Six M14 screws clamp a robot's ductile-iron arm to its elbow reducer, each tightened to about 80 kN, and the load under their 21 mm heads has to be spread on the casting. They stand in two opposite groups of three; from the joint's axis, one group lies at 41 mm out on the centreline and at 37 mm out, 28 mm to either side. The machined pad under them ends at a radius of 59.5 mm, and with one piece to a group, 600 are needed a year.

With a 15.5 mm clearance hole, a 21 mm head bears on only 158 mm², or about 510 MPa at 80 kN. One plate under all three heads spreads that and can't turn while a screw is tightened.

The plate is C45, 4.76 mm thick. Its edge runs 12.5 mm from each hole's centre, 2 mm outside the head. If the load spreads to that edge, it bears on a ring of 25 mm round each screw, 302 mm², and the pressure on the iron falls to about 265 MPa. The outer corners reach √(37² + 28²) + 12.5 = 58.9 mm, just inside the pad.

The outline is a plain band round the three holes, so a laser cuts everything in one pass and nothing is machined afterwards. The plate is blackened.

CAD program (build123d, mm):

```python
"""Upper hub washer."""

import functools
import math
from typing import NamedTuple
from build123d import *

SHOULDER_X, SHOULDER_Z = 175, 494.6
UPPER_ARM = 730
X = Vector(1, 0, 0)
Y = Vector(0, 1, 0)
SHOULDER = Pos(SHOULDER_X, 0, SHOULDER_Z)
ELBOW = SHOULDER * Pos(0, 0, UPPER_ARM)
ALONG_Y = Plane((0, 0, 0), X, Y)
LIP = 0.6  # a shaft seal's lip is drawn so far into its shaft
PITCH = {3: 0.5, 4: 0.7, 5: 0.8, 6: 1, 8: 1.25, 10: 1.5, 12: 1.75, 14: 2}
CLEARANCE = {3: 3.4, 4: 4.5, 5: 5.5, 6: 6.6, 8: 9, 10: 11, 12: 13.5, 14: 15.5}
COUNTERBORE = {3: 6.5, 4: 8, 5: 10, 6: 11, 8: 15, 10: 17.5, 12: 20, 14: 24}
HEAD = {3: (5.5, 2.5), 4: (7, 3), 5: (8.5, 4), 6: (10, 5), 8: (13, 6), 10: (16, 8), 12: (18, 10), 14: (21, 12)}  # ISO 4762: head, key
STOP_DOWEL = {8: (8.5, 12, 16), 10: (10.5, 16, 20)}  # by screw: bore, outside and length of the hardened hollow dowel round it, which takes a stop's blow
SLIDING_HOLE = {4: 4.8, 5: 5.8}  # ISO 273 coarse, for plates that are shifted into place before they are clamped


def polar(radius, angle, centre=(0, 0)):
    return centre[0] + radius * math.cos(math.radians(angle)), centre[1] + radius * math.sin(math.radians(angle))


def ring(count, circle, start=0, centre=(0, 0)):
    return [polar(circle / 2, start + 360 * k / count, centre) for k in range(count)]


def at_y(y):
    return Plane.XZ.offset(-y)


def at_z(z):
    return Plane.XY.offset(z)


def band(circles, inset=0):
    """The face inside a band laid anticlockwise round circles (x, y, r); a negative r bends it inward, 0 is a corner."""
    circles = [(Vector(x, y), r - inset) for x, y, r in circles]
    normals = []
    for (a, ra), (b, rb) in zip(circles, circles[1:] + circles[:1]):
        normals.append(math.atan2((b - a).Y, (b - a).X) - math.acos((ra - rb) / (b - a).length))
    edges = []
    for k, (centre, r) in enumerate(circles):
        def spot(angle, centre=centre, r=r):
            return centre + Vector(math.cos(angle), math.sin(angle)) * r
        turn = (normals[k] - normals[k - 1]) % math.tau if r > 0 else -((normals[k - 1] - normals[k]) % math.tau)
        if r:
            edges.append(Edge.make_three_point_arc(spot(normals[k - 1]), spot(normals[k - 1] + turn / 2), spot(normals[k])))
        edges.append(Edge.make_line(spot(normals[k]), spot(normals[k], *circles[(k + 1) % len(circles)])))
    return Face(Wire(edges))


def rounded(corners, inset=0):
    """A polygon of corners (x, y) or (x, y, radius), listed anticlockwise."""
    circles = []
    for before, (x, y, *radius), after in zip(corners[-1:] + corners[:-1], corners, corners[1:] + corners[:1]):
        here, r = Vector(x, y), radius[0] if radius else 0
        a, b = (Vector(*before[:2]) - here).normalized(), (Vector(*after[:2]) - here).normalized()
        centre = here + (a + b).normalized() * (r / math.sin(math.acos(a.dot(b)) / 2)) if r else here
        circles.append((centre.X, centre.Y, r if b.cross(a).Z > 0 else -r))
    return band(circles, inset)


def broken(profile, size=0.5):
    """A turned profile (radius, place along the axis), with a lead-in chamfer on each square outside corner."""
    points, out = [Vector(*p) for p in profile], []
    sense = sum(a.cross(b).Z for a, b in zip(points, points[1:] + points[:1]))
    for before, here, after in zip(points[-1:] + points[:-1], points, points[1:] + points[:1]):
        a, b = before - here, after - here
        square = here.X > 0 and abs(a.dot(b)) < 1e-6 and b.cross(a).Z * sense > 0
        cut = min(size, a.length * 0.3, b.length * 0.3)
        out += [here + a.normalized() * cut, here + b.normalized() * cut] if square else [here]
    return [(round(p.X, 4), round(p.Y, 4)) for p in out]


def turned(profile, plane=Plane.XY):
    """A profile (radius, height[, corner radius]) revolved about the plane's normal."""
    with BuildPart() as part:
        revolve(Plane(plane.origin, plane.x_dir, -plane.y_dir) * rounded(list(profile)), Axis(plane.origin, plane.z_dir))
    return part.part


def tube(inner, outer, start, end, plane=Plane.XY):
    return turned([(inner / 2, start), (outer / 2, start), (outer / 2, end), (inner / 2, end)], plane)


def slab(sketch, plane, height, edge=0, draft=0):
    """A sketch extruded from a plane, narrowing by its draft, with a radius on the far edge."""
    face, way = plane * sketch, plane.z_dir * math.copysign(1, height)
    with BuildPart() as part:
        extrude(face if face.normal_at().dot(way) > 0 else -face, abs(height), taper=draft)
        if edge:
            fillet(part.faces().sort_by(Axis(plane.origin, way))[-1].edges(), edge)
    return part.part


def way_of(spot, way):
    return (spot * Pos(way)).position - spot.position


class Holes(NamedTuple):
    """Like holes. points: their mouths; way: out of the metal; steps: (diameter, depth); over: cleared above the mouth."""
    points: list
    way: Vector
    steps: list
    pitch: float = 0  # the last step but one is tapped
    fit: bool = False  # H7: reamed or bored
    lead: float = 0  # chamfer at the mouth
    over: float = 0
    point: float = 0  # height of the drill's cone, where it is drawn

    def seen_from(self, frame, own):
        """The same holes for a piece that is drawn about another origin."""
        move = frame.inverse() * own
        return self._replace(points=[(move * Pos(p)).position for p in self.points], way=way_of(move, self.way))

    def reversed(self):
        return self._replace(points=[p - self.way * self.steps[-1][1] for p in self.points], way=-self.way)

    def solids(self):
        r, top = self.steps[0][0] / 2, 0
        profile = [(0, self.over), (r + self.lead, self.over)]
        if self.lead:
            profile += [(r + self.lead, 0)] * bool(self.over) + [(r, -self.lead)]
        for k, (d, depth) in enumerate(self.steps):
            if depth > top:
                profile += [(d / 2, -top)] * bool(k) + [(d / 2, -depth)]
                top = depth
        cutter = turned((profile + [(0, -top - self.point)])[::-1])
        return [Plane(p, z_dir=self.way).location * cutter for p in self.points]

    def threads(self):
        d, depth = self.steps[-2]
        return [{"male": False, "d": d, "pitch": self.pitch, "from": list(p), "to": list(p - self.way * depth)} for p in self.points]


def tapped(points, way, size, depth, through=False, pitch=None, spot=None):
    pitch = pitch or PITCH[size]
    steps = [(size, depth), (round(size - pitch + 0.001, 1), depth if through else depth + 2 * pitch)]
    return Holes(points, way, [spot] + steps if spot else steps, pitch, over=4 if spot else 0)


def dowel_holes(points, way, d, depth):
    return Holes(points, way, [(d, depth), (d - (0.2 if d < 13 else 0.5), depth + 1.5)], fit=True, lead=0.3)


class Screws(NamedTuple):
    """Like screws. points: where they enter their threads; way: toward the heads; grip: what lies under a head."""
    frame: Location
    size: int
    length: int
    points: list
    way: Vector
    grip: float
    countersunk: bool = False

    def clear(self, sunk=0, over=0):
        steps = [(COUNTERBORE[self.size], sunk)] * bool(sunk) + [(CLEARANCE[self.size], self.grip + sunk)]
        lead = (2.24 * self.size - CLEARANCE[self.size]) / 2 if self.countersunk else 0
        return Holes([p + self.way * (self.grip + sunk) for p in self.points], self.way, steps, lead=lead, over=over)

    def tap(self, through=0):
        return tapped(self.points, self.way, self.size, through or math.ceil(self.length - self.grip + 1.5 * PITCH[self.size]), bool(through))

    def sliding(self):
        return self.clear()._replace(steps=[(SLIDING_HOLE[self.size], self.grip)])

    def dowel_seats(self, side=1):
        """For a hollow dowel round each screw: in the piece with the threads, or with side -1 in the piece that they hold."""
        _, outside, length = STOP_DOWEL[self.size]
        return dowel_holes(self.points, self.way * side, outside, length / 2 + 0.5)._replace(point=0.18 * outside)

    def hollow_dowels(self):
        bore, outside, length = STOP_DOWEL[self.size]
        dowel = turned(broken([(bore / 2, -length / 2), (outside / 2, -length / 2), (outside / 2, length / 2), (bore / 2, length / 2)]))
        return [self.frame * place(p, self.way) * dowel for p in self.points]

    def moved(self, frame, spot):
        """The screws of a piece that stands at a spot in a frame."""
        return self._replace(frame=frame, points=[(spot * Pos(p)).position for p in self.points], way=way_of(spot, self.way))

    def copies(self):
        screw = make_countersunk_screw(self.size, self.length) if self.countersunk else make_cap_screw(self.size, self.length)
        return [self.frame * Plane(p + self.way * self.grip, z_dir=self.way).location * screw for p in self.points]


def place(point, way, x_dir=None):
    return Plane(origin=Vector(point), x_dir=x_dir, z_dir=way).location


def hex_socket(key, top, depth):
    return slab(Face(Wire.make_polygon(ring(6, key / math.cos(math.pi / 6)))), at_z(top), -depth)


@functools.cache
def make_cap_screw(size, length):
    (head, key), tip = HEAD[size], min(0.12 * size, 0.6)
    with BuildPart() as part:
        add(turned([(0, -length), (size / 2 - tip, -length), (size / 2, tip - length), (size / 2, 0), (head / 2, 0), (head / 2, 0.9 * size), (head / 2 - 0.09 * size, size), (0, size)]))
        add(hex_socket(key, size, 0.55 * size), mode=Mode.SUBTRACT)
    return part.part


@functools.cache
def make_countersunk_screw(size, length):
    with BuildPart() as part:
        add(turned([(0, -length), (0.38 * size, -length), (size / 2, 0.12 * size - length), (size / 2, -0.62 * size), (1.12 * size, 0), (0, 0)]))
        add(hex_socket(0.625 * size, 0, 0.45 * size), mode=Mode.SUBTRACT)
    return part.part


def make_ring(bore, outside, width):
    """A washer, shim, spacer or standoff, or a reducer's main bearing."""
    return tube(bore, outside, 0, width)


def make_lip_seal(shaft, outside, width):
    """Its back lies on z = 0; the lip and the open side face the grease."""
    middle = (shaft + outside) / 4
    return turned([(shaft / 2 + 0.4, 0), (outside / 2 - 0.3, 0), (outside / 2, 0.3), (outside / 2, width - 0.3), (outside / 2 - 0.3, width), (middle + 0.6, width), (middle + 0.6, 1.2), (middle - 0.6, 1.2), (middle - 0.6, width - 0.5), (shaft / 2 - LIP, width - 0.5), (shaft / 2 - LIP, width - 1.5)])


def make_o_ring(bore, cord):
    with BuildPart() as part:
        Torus((bore + cord) / 2, cord / 2)
    return part.part


class Cycloid(NamedTuple):
    """Sizes along the axis run from the output's face toward the motor."""
    plane: Plane
    face: float
    output: float  # diameter of the output's pilot
    body: float  # diameter of the case and of its pilot
    start: float
    end: float
    flange: tuple  # diameter, from, to

    def bearing(self):
        return self.output - 16, self.output + 14, 12

    def bearings(self):
        return [self.plane.offset(z).location * make_ring(*self.bearing()) for z in (self.start + 8, self.end - 14)]

    def seal(self):
        return self.plane.offset(self.start).location * make_lip_seal(self.output, self.bearing()[1], 7)

    def o_ring(self):
        return self.plane.offset(self.flange[2] + 3.5).location * make_o_ring(self.body - 3, 2)


J3_UNIT = Cycloid(ALONG_Y, -126, 135, 160, -120, -58, (190, -95, -86))
LOWER_FLOOR, UPPER_FLOOR = -133, -153
HUB_WASHER = 4.76  # a plate lies under each cluster of hub screws
LOWER_CLUSTER_TURNS = (90, 210, 330)
UPPER_CLUSTER, UPPER_CLUSTER_TURNS = [(37, -28), (41, 0), (37, 28)], (0, 180)
LOWER_WASHER_PLACES, UPPER_WASHER_PLACES = ([at_y(floor).location * Rot(0, 0, turn) for turn in turns] for floor, turns in ((LOWER_FLOOR, LOWER_CLUSTER_TURNS), (UPPER_FLOOR, UPPER_CLUSTER_TURNS)))
UPPER_HUB_SCREWS = Screws(ELBOW, 14, 50, [(spot * Pos(*p, UPPER_FLOOR - J3_UNIT.face)).position for spot in UPPER_WASHER_PLACES for p in UPPER_CLUSTER], -Y, J3_UNIT.face - UPPER_FLOOR + HUB_WASHER)
cluster = UPPER_CLUSTER
size = UPPER_HUB_SCREWS.size
radius = 12.5

with BuildPart() as part:
    with BuildSketch():
        add(band([(*p, radius) for p in cluster]))
        with Locations(*cluster):
            Circle(CLEARANCE[size] / 2, mode=Mode.SUBTRACT)
    extrude(amount=HUB_WASHER)

result = part.part
```
